A robot arm stands on a tower, and this part covers the tower's front, back and top and carries the operator's controls, 100 a year. From the floor and the arm's axis, the frame's faces lie at y = ±298.5 mm, slope inward at 45° from z = 1,012 and end at a plate at z = 1,088; the tower is 302 mm wide and the decks beside it lie at z = 805. The cover is lowered over the arm's 198 mm round foot and takes a 176 x 90 screen on the front slope, a 98 x 95 stop-button recess at z = 892, four 19 mm buttons 38 mm apart at z = 976, a lamp and an antenna with 22 mm threads at y = -154 and 142, and a hood's two 3.9 mm screws at x = ±24, y = 165. M3 threads in the frame, front and back, are at x = ±132, z = 816 and 989.

Five faces from one strip of 1.5 mm aluminium 5052 need only four 45° bends, and no joint between sheets lies on top. Every opening is cut by laser in the flat, so the controls cost no extra set-up. The strip is powder coated after bending.

The hole for the arm's foot is 200 mm, so the cover passes over it with 1 mm all round. As drawn, this gap is open on top and liquid could enter the tower there. A bead of silicone must be laid on the plate, close round the foot, before the cover is lowered, so that it fills the gap. The front slope is about 110 mm long. With the 90 mm screen in its middle, about 10 mm remains to each bend, and the window isn't pulled out of shape there. Buttons get 19.2 mm holes, lamp and antenna 22.3, and the hood's screws 4.5.

Eight 4 mm holes take the M3 screws with room for a welded frame's scatter. The lower edge ends at 806 mm, 1 mm above the decks' underside level.

The part in OpenSCAD (millimetres):

```openscad
// Tower cover.

$fn = 96;
eps = 0.1;

HALF_W = 300;
SKIN = 1.5;
BEND_R = 1.5;
SEAM = 1;
CABINET_TOP = 805;
TOWER_X = 151;
SHOULDER_Z = 1012;
ARM_SEAT = 1088;
TOWER_TOP = ARM_SEAT + SKIN;
TOWER_Y = HALF_W - (TOWER_TOP - SHOULDER_Z);  // both shoulders slope at 45 degrees
SKIN_HOLE = 4;
STOP_HOLE = 22.3;
POST_SCREW_X = 132;
TOWER_SCREW_Z = [816, 989];
BUTTON_PITCH = 38;
BUTTON_Z = 976;
BUTTON_HOLE = 19.2;
RECESS = [98, 95];
RECESS_Z = 892;
SCREEN = [176, 90];
LAMP_Y = -154;
CABLE_HOOD_SCREW = [24, 165];
ANTENNA_Y = 142;
FOOT_D = 198;
CLEARANCE_M4 = 4.5;

z0 = CABINET_TOP + SEAM;

module front() {
    translate([0, -HALF_W, 0]) rotate([90, 0, 0]) children();
}

module slope() {
    translate([0, -(HALF_W + TOWER_Y) / 2, (SHOULDER_Z + TOWER_TOP) / 2])
        rotate([45, 0, 0]) children();
}

// Cuts a 2D shape through the skin below z = 0.
module through_skin() {
    translate([0, 0, -SKIN - eps]) linear_extrude(SKIN + 2 * eps) children();
}

module rounded_rectangle(size, r) {
    offset(r = r) square([size.x - 2 * r, size.y - 2 * r], center = true);
}

// The tower's outline, inset from the outer face; it runs on below the seam.
module outline(inset = 0) {
    bend = BEND_R + SKIN;
    low = z0 - 10;
    offset(r = bend - inset) offset(delta = -bend)
        polygon([
            [HALF_W, low], [HALF_W, SHOULDER_Z], [TOWER_Y, TOWER_TOP],
            [-TOWER_Y, TOWER_TOP], [-HALF_W, SHOULDER_Z], [-HALF_W, low]
        ]);
}

// The section of the bent sheet.
module section() {
    difference() {
        outline();
        outline(SKIN);
        translate([-HALF_W - 1, z0 - 20]) square([2 * HALF_W + 2, 20]);
    }
}

module tower_screws() {
    for (turn = [0, 180], x = [POST_SCREW_X, -POST_SCREW_X], z = TOWER_SCREW_Z)
        rotate([0, 0, turn]) front() through_skin()
            translate([x, z]) circle(d = SKIN_HOLE);
}

module buttons() {
    front() through_skin()
        for (k = [0:3])
            translate([BUTTON_PITCH * (k - 1.5), BUTTON_Z]) circle(d = BUTTON_HOLE);
}

module top_holes() {
    translate([0, 0, TOWER_TOP]) through_skin() {
        circle(FOOT_D / 2 + 1, $fn = 360);
        for (y = [LAMP_Y, ANTENNA_Y])
            translate([0, y]) circle(d = STOP_HOLE);
        for (s = [1, -1])
            translate([s * CABLE_HOOD_SCREW[0], CABLE_HOOD_SCREW[1]]) circle(d = CLEARANCE_M4);
    }
}

difference() {
    rotate([90, 0, 90]) linear_extrude(2 * TOWER_X, center = true) section();
    front() through_skin() translate([0, RECESS_Z]) rounded_rectangle(RECESS, 1);
    slope() through_skin() rounded_rectangle(SCREEN, 1);
    top_holes();
    buttons();
    tower_screws();
}
```
